Thin walls of a foam-filled freezer cabinet, 0.6 mm steel or 1.4 mm plastic, must hold 3.5 mm tapping screws for the air duct, evaporator, head panel, condenser and control box. This anchor sits behind a 6.5 mm hole in the wall, put in before the foam is poured and buried by it; measured from the wall's rear face, screws reach up to 10.6 mm in, at least 45 mm of depth is free, and the nearest other sheet lies 15 mm from the hole's axis. The heaviest unit, a condenser of about 1.5 kg on four anchors, loads each with 4 N; some sites are at −35 °C, and 17 in each of 2,000 cabinets make 34,000 a year.

At 34,000 a year and a few newtons each, this is a small injection moulding. ABS takes tapping screws well.

An 18 mm flange, 1.5 mm thick, lies against the wall's rear face. A pull on the screw presses it onto the wall, so the anchor can't come out through the 6.5 mm hole even if the foam lets go. Tape on the flange holds it until the foam has set.

A 6.4 mm spigot centres it in the hole. It is only 0.6 mm long, so it stays flush in the steel and doesn't hold the screwed-on part away.

Behind the flange an 8 mm shank runs 20.5 mm into the foam. Its 2.8 mm screw hole goes 18.9 mm deep, well past the longest screw tip, and its end is closed so that foam can't fill it. Shank and hole taper 0.6° for release. The shank is round, so only the foam's bond and the tape resist turning; the screws' driving torque must be tested.

The model, in OpenSCAD:

```openscad
// Dowel. A screw anchor behind the liner or the skin. Its spigot centres it, and tape on its flange holds it until it is foamed in

$fn = 96;

SKIN = 0.6;
DRAFT = 0.6;
PILOT = 2.7;
SPIGOT_D = 6.5;
eps = 0.01;

// A rod up from z = 0, d wide at its foot, that narrows by the taper angle.
module rod(d, length, taper = 0) {
    cylinder(h = length, r1 = d / 2, r2 = d / 2 - length * tan(taper));
}

// A rod to cut with: the same cone, carried on by eps below its mouth.
module hole(d, length, taper = 0) {
    translate([0, 0, -eps])
        rod(d + 2 * eps * tan(taper), length + eps, taper);
}

module dowel() {
    difference() {
        union() {
            rod(18, 1.5);
            translate([0, 0, 1.5]) rod(8, 20.5, DRAFT);
            translate([0, 0, -SKIN]) rod(SPIGOT_D - 0.1, SKIN + 1);
        }
        translate([0, 0, -SKIN]) hole(PILOT + 0.1, 19.5, DRAFT);
    }
}

dowel();
```
